Grip on wet tiles, and a start up the curve at the foot of a pool wall, depend on this ring. It goes on a moulded wheel whose axle stands 105 mm above the floor. The wheel's rim is 83.5 mm in radius and carries 44 cross ribs, evenly spaced, 2.4 mm thick and 20.6 mm wide, that reach 91.5 mm. Beyond the ribs' ends the wheel is 82.5 mm in radius.

The tyre must be pushed on and pulled off by hand, without glue, and not creep round under 1.2 N m in normal use. The cleaner's body stands 18 mm inward of the wheel's middle plane. Shops want to see when a tyre is worn out. It lies in sun and chlorinated water for years, and 100,000 are needed a year.

TPU grips, wears slowly and can be stretched over the wheel. The tyre is 26 mm wide, which leaves 5 mm to the body.

Its bore is a channel between two lips, which stretch by 11 % to pass the ribs and then drop behind their ends. The channel has 132 grooves, three for each rib, so the tyre fits in any of many positions and the ribs drive it positively. The grooves' floors are moulded at 90.5 mm radius, 1 mm less than the ribs, and this 1.1 % of stretch keeps it tight.

Outside are 77 fins, 12 mm high and 2 mm thick at the tip, which bend and wipe the tiles. One lug takes the place of three more and stands 11 mm higher, to catch on the curve of a wall. It lifts the axle once a turn. The lug is slotted and hollowed from inside, so that it gives and has no thick core.

Three groups of nine fins have small round beads at both ends; when these reach the tread, the tyre is worn.

CAD program (build123d, mm):

```python
"""Tyre."""

import math
from build123d import *

DRAFT = 0.6  # degrees
PLAY = 0.2  # of a moulded running fit
TYRE_R = 105
TYRE_W = 26
TREAD_W = 23
FINS, FIN_ROOT_R, FIN_TIP, FIN_FOOT = 80, 93, 2, 3
LUG_R, LUG_W = 116, 16
WEAR_GROUPS, WEAR_FINS, WEAR_R = (9, 36, 63), 9, 100  # the first fin of each group of wear marks
RIGHT_LUG = 31
DISC_R = 82.5
RIM_R = 83.5
RIBS, RIB_R, RIB_W, RIB_Z = 44, 91.5, 2.4, 10.3
GROOVES, GROOVE_DEPTH = 3 * RIBS, 1.2  # in the tyre's channel: the ribs lie in every third one and drive it
STRETCH = 1  # the tyre is drawn as moulded: its radius is so much less than that of the ribs


def polar(radius, angle):
    return Vector(radius * math.cos(math.radians(angle)), radius * math.sin(math.radians(angle)))


def rounded_edges(points, radii, closed):
    """Lines through the points, with an arc of the given radius in each corner."""
    turns = []
    for k, (point, radius) in enumerate(zip(points, radii)):
        if radius <= 0:
            turns.append((point, None, point))
            continue
        back, on = (points[k - 1] - point).normalized(), (points[(k + 1) % len(points)] - point).normalized()
        half = math.radians(back.get_angle(on)) / 2
        leg = radius / math.tan(half)
        turns.append((point + back * leg, point + (back + on).normalized() * (radius / math.sin(half) - radius), point + on * leg))
    edges = []
    for k, (start, middle, end) in enumerate(turns):
        if middle is not None:
            edges.append(Edge.make_three_point_arc(start, middle, end))
        if closed or k < len(turns) - 1:
            edges.append(Edge.make_line(end, turns[(k + 1) % len(turns)][0]))
    return edges


def moved_in(corners, inset):
    """The points and radii of an outline whose sides are moved inward: by one size, or by one for each side."""
    points = [Vector(c[0], c[1]) for c in corners]
    ways = [(b - a).normalized() for a, b in zip(points, points[1:] + points[:1])]
    hand = math.copysign(1, sum(a.cross(b).Z for a, b in zip(points, points[1:] + points[:1])))
    insets = inset if isinstance(inset, (list, tuple)) else [inset] * len(points)
    moved, radii = [], []
    for k, corner in enumerate(corners):
        sine = ways[k - 1].cross(ways[k]).Z * hand
        moved.append(points[k] + (ways[k] * insets[k - 1] - ways[k - 1] * insets[k]) / sine if abs(sine) > 1e-9 else points[k])
        radii.append(max(corner[2] - math.copysign(1, sine) * (insets[k - 1] + insets[k]) / 2, 0.3) if len(corner) > 2 else 0)
    return moved, radii


def outline(corners, inset=0):
    """A sketch through corners (u, v) or (u, v, radius)."""
    face = Face(Wire(rounded_edges(*moved_in(corners, inset), True)))
    return face if face.normal_at().Z > 0 else -face


def oblong(u0, u1, v0, v1, radius=0):
    return outline([(u, v, radius) if radius else (u, v) for u, v in ((u0, v0), (u1, v0), (u1, v1), (u0, v1))])


def disc(diameter, u=0, v=0):
    return Face(Wire.make_circle(diameter / 2, Plane((u, v, 0))))


def rise(face, start, end, draft=DRAFT):
    """A plan drawn along z from start to end; it narrows toward the end by the draft."""
    way = Vector(0, 0, abs(end - start))
    solid = Solid.extrude_taper(face, way, draft) if draft else Solid.extrude(face, way)
    return (solid if (solid.center().Z > 0) == (end > start) else solid.mirror(Plane.XY)).translate((0, 0, start))


def across(face, start, end, draft=0):
    """A section (y, z) drawn along x from start to end."""
    return rise(face, start, end, draft).transform_shape(Plane.YZ.reverse_transform)


def turned(corners):
    """A half section (radius, z) turned about z."""
    return Solid.revolve(outline(corners).rotate(Axis.X, 90), 360, Axis.Z)


def tread():
    """The tyre's side view: round-tipped fins, and the climbing lug on x in place of three of them."""
    step, edges = 360 / FINS, []
    foot_r = FIN_ROOT_R + 2

    def flank(k, side):
        if k % FINS == 0:
            return [Vector(foot_r, side * (LUG_W + 2) / 2), Vector(LUG_R - LUG_W / 2, side * LUG_W / 2)]
        return [p.rotate(Axis.Z, k * step) for p in (Vector(foot_r, side * FIN_FOOT / 2), Vector(TYRE_R - FIN_TIP / 2, side * FIN_TIP / 2))]

    places = [0, *range(2, FINS - 1)]
    for k, following in zip(places, [*places[1:], FINS]):
        (a, b), (d, c), e = flank(k, -1), flank(k, 1), flank(following, -1)[0]
        edges += [Edge.make_line(a, b), Edge.make_three_point_arc(b, polar(TYRE_R if k else LUG_R, k * step), c), Edge.make_line(c, d),
                  Edge.make_three_point_arc(d, (d + e).normalized() * FIN_ROOT_R, e)]
    return Face(Wire(edges))


def lug_hollow(grow=0.0):
    return across(oblong(-4 - grow, 4 + grow, -5.5 - grow, 5.5 + grow, 2), RIM_R + 5, LUG_R - 5 + grow, 2)


side, lip, groove, floor = TYRE_W / 2, DISC_R + 0.1, RIB_Z + PLAY, RIB_R - STRETCH
with BuildPart() as tyre:
    extrude(tread(), amount=side, both=True)
    # the bore: two lips, and between them a grooved channel that is stretched over the wheel's ribs
    half = [(lip + 3, side), (lip, side - 1.2)]
    add(turned([(0, side), *half, *((r, -z) for r, z in reversed(half)), (0, -side)]), mode=Mode.SUBTRACT)
    seat = [(floor - GROOVE_DEPTH, -RIB_W / 2 - PLAY), (floor, -RIB_W / 2 - 0.1), (floor, RIB_W / 2 + 0.1), (floor - GROOVE_DEPTH, RIB_W / 2 + PLAY)]
    channel = outline([tuple(Vector(point).rotate(Axis.Z, 360 * k / GROOVES - 90 - RIGHT_LUG))[:2] for k in range(GROOVES) for point in seat])
    add(rise(channel, -groove, groove, 0), mode=Mode.SUBTRACT)
    # wear marks at both ends of three groups of fins
    add([rise(disc(4, WEAR_R), z * side, z * (side - 3), 0).rotate(Axis.Z, -360 * (first + k) / FINS)
         for first in WEAR_GROUPS for k in range(WEAR_FINS) for z in (-1, 1)])
    # the sides lean in toward the tips
    half = [(0, side), (FIN_ROOT_R - 2, side), (TYRE_R + 0.5, TREAD_W / 2), (LUG_R + 1, TREAD_W / 2)]
    add(turned([*half, *((r, -z) for r, z in reversed(half))]), mode=Mode.INTERSECT)
    # the lug is slotted where the gaps between its fins would be
    add([rise(oblong(FIN_ROOT_R, TYRE_R - 1, -1.7, 1.7, 1.6), z * side, z * 7.5).rotate(Axis.Z, y * 180 / FINS) for y in (-1, 1) for z in (-1, 1)], mode=Mode.SUBTRACT)
    # and hollowed from inside the tyre
    add(lug_hollow(), mode=Mode.SUBTRACT)

result = tyre.part
```
